On the rear face of a motor's stator core, the coils turn round the teeth and their ends must reach a circuit board. This part insulates, guides and connects there. Heights are from the core's face.

- Core: 50 outside, 30 bore, 12 teeth 3.5 wide. A notch 2.1 wide with its floor at radius 23.8 lies at the bottom.
- Coils: 0.4 wire under tension, from 15.9 to 22.2 out along each tooth (from 16.2 where they cross its end), piling there 1.7 high at the inside and 3.3 at the outside.
- Slot liners: 0.2 thick, against the teeth's sides, standing 2 out of the core's face.
- Board: ring 48.8 / 30.6, 1.6 thick, underside at 8.4. Its slot at 285° takes a 2 mm key. Two holes per tooth, 23.2 out and 1.6 to each side, take 0.6 mm pins.
- Surrounding bore: 50.3.
- 125 °C, peaks of up to 160 °C, and soldering of the pins.
- 5,000 a year.

Heat and soldering rule out common plastics, so it is PPS-GF40, injection-moulded over its 24 pins. Moulding them in holds their pitch for the board and bears the pull of the wire; they sit 2.5 deep.

Each tooth gets a saddle 2.6 high with R0.6 edges, so that the wire does not bend sharply. With the coil piled on it, copper reaches 4.3 at the inside and 5.9 at the outside. The inner guard is therefore 4.4 high, and the outer rim 6.3. The coils' ends are drawn over the rim's inner top edge to the pins. Left sharp, that edge would bend the wire hard under tension, so it is rounded to R0.3 for 3.5 to each side of a tooth's middle. The pins begin 0.14 behind the round, so there is room.

Twelve posts on the rim carry the board at 8.4, and one narrower post rises through its slot to set the angle. A 2 mm rib enters the core's notch by 2, so that pins, teeth and board line up. The rim is 48.4 across, which leaves room for resin outside it. Its sides have 0.6° of draft. So have the flanks of the saddles, posts, key and rib, up to 2.1 high: upright, they would drag in the mould, and the draft takes only about 0.02 off each.

CAD program (CadQuery, mm):

```python
"""Terminal insulator."""

import math
import cadquery as cq

WALL = 3
NOTCH_FLOOR = 23.8
STATOR_BORE = 30
SLOTS = 12
TOOTH_W = 3.5
TIP_AT = 15.7
YOKE_AT = 22.4
SLOT_ANGLE = 360 / SLOTS
INSULATOR_D, INSULATOR_DRAFT, RIM_H, SADDLE_H, SADDLE_R, GUARD_H, GUARD_TO = 48.4, 0.6, 6.3, 2.6, 0.6, 4.4, 16.2
POST_W, POST_H, CLOCK_W, CLOCK_FROM, CLOCK_ANGLE = 4, 8.4, 2, 23.4, 285  # posts under the board, and the one that passes its notch
RIB_W, RIB_TO, RIB_IN = 2, 24.9, 2  # the rib that enters the stack's notch
EDGE_R, EDGE_AT = 0.3, 22.46  # the round under the coils' ends, and the rim's drafted inside where it begins
TERMINAL_D = 0.6
TERMINAL_AT = 23.2
TERMINAL_ASIDE = 1.6
TERMINAL_IN = 2.5
TERMINALS = [(TERMINAL_AT, -TERMINAL_ASIDE), (TERMINAL_AT, TERMINAL_ASIDE)]
BOARD_T = 1.6


def insulator_rim(height):
    # The inside is drawn at its wide top end and narrows down to the yoke
    top_at = YOKE_AT + height * math.tan(math.radians(INSULATOR_DRAFT))
    inside = (
        cq.Workplane("XY")
        .polygon(SLOTS, 2 * top_at / math.cos(math.pi / SLOTS))
        .extrude(height, taper=INSULATOR_DRAFT)
        .rotate((0, 0, 0), (0, 0, 1), SLOT_ANGLE / 2)
        .rotate((0, 0, 0), (1, 0, 0), 180)
        .translate((0, 0, height))
    )
    return cq.Workplane("XY").circle(INSULATOR_D / 2).extrude(height, taper=INSULATOR_DRAFT).cut(inside)


def plain_insulator():
    """A rim on the yoke, a rounded saddle on each tooth between the liners' ends, and a guard that keeps the turns out of the bore."""
    bore_r = STATOR_BORE / 2
    guard_from = (bore_r**2 - (TOOTH_W / 2) ** 2) ** 0.5
    guard = (
        cq.Workplane("XY")
        .moveTo(guard_from, -TOOTH_W / 2)
        .lineTo(GUARD_TO, -TOOTH_W / 2)
        .lineTo(GUARD_TO, TOOTH_W / 2)
        .lineTo(guard_from, TOOTH_W / 2)
        .threePointArc((bore_r, 0), (guard_from, -TOOTH_W / 2))
        .close()
        .extrude(GUARD_H, taper=INSULATOR_DRAFT)
    )
    saddle = (
        cq.Sketch()
        .trapezoid(TOOTH_W, SADDLE_H, 90 - INSULATOR_DRAFT)
        .vertices(">Y")
        .fillet(SADDLE_R)
        .reset()
    )
    tooth = guard.union(
        cq.Workplane("YZ", origin=(TIP_AT - 0.2, 0, SADDLE_H / 2))
        .placeSketch(saddle)
        .extrude(YOKE_AT - TIP_AT + 0.7)
    )
    insulator = insulator_rim(RIM_H)
    for k in range(SLOTS):
        insulator = insulator.union(tooth.rotate((0, 0, 0), (0, 0, 1), k * SLOT_ANGLE))
    return insulator


def make_terminal_insulator():
    """The rear insulator: a rib keys it to the stack, the terminal pins are moulded into its rim, and its posts carry and clock the board."""
    plain, tall = plain_insulator(), insulator_rim(POST_H + BOARD_T)
    clock = (
        cq.Workplane("XY", origin=(0, 0, POST_H))
        .center(CLOCK_FROM + WALL / 2, 0)
        .rect(WALL, CLOCK_W)
        .extrude(BOARD_T, taper=INSULATOR_DRAFT)
        .rotate((0, 0, 0), (0, 0, 1), CLOCK_ANGLE)
    )
    posts = (
        cq.Workplane("XY", origin=(0, 0, RIM_H))
        .polarArray(YOKE_AT, SLOT_ANGLE / 2, 360, SLOTS)
        .rect(2 * WALL, POST_W)
        .extrude(POST_H - RIM_H, taper=INSULATOR_DRAFT)
        .union(clock)
        .intersect(tall)
    )
    edge = (
        cq.Workplane("XZ")
        .center(EDGE_AT, RIM_H)
        .rect(2 * EDGE_R, 2 * EDGE_R)
        .extrude(TOOTH_W, both=True)
        .cut(
            cq.Workplane("XZ")
            .center(EDGE_AT + EDGE_R, RIM_H - EDGE_R)
            .circle(EDGE_R)
            .extrude(2 * TOOTH_W, both=True)
        )
    )
    rib_from = NOTCH_FLOOR + 0.05
    rib = (
        cq.Workplane("XY")
        .center(0, -(rib_from + RIB_TO) / 2)
        .rect(RIB_W, RIB_TO - rib_from)
        .extrude(RIB_IN, taper=INSULATOR_DRAFT)
        .mirror("XY", union=True)
    )
    terminals = (
        cq.Workplane("XY", origin=(0, 0, RIM_H))
        .pushPoints(terminal_places())
        .circle(TERMINAL_D / 2)
        .extrude(-TERMINAL_IN)
    )
    insulator = plain.union(posts).union(rib).cut(terminals)
    # The rim's inner top edge is rounded between the posts, where the coils' ends cross it
    for k in range(SLOTS):
        insulator = insulator.cut(edge.rotate((0, 0, 0), (0, 0, 1), k * SLOT_ANGLE))
    return insulator


def terminal_places():
    return [
        (cq.Location((0, 0, 0), (0, 0, 1), k * SLOT_ANGLE) * cq.Location((x, y, 0))).toTuple()[0]
        for k in range(SLOTS)
        for x, y in TERMINALS
    ]


result = make_terminal_insulator()
```
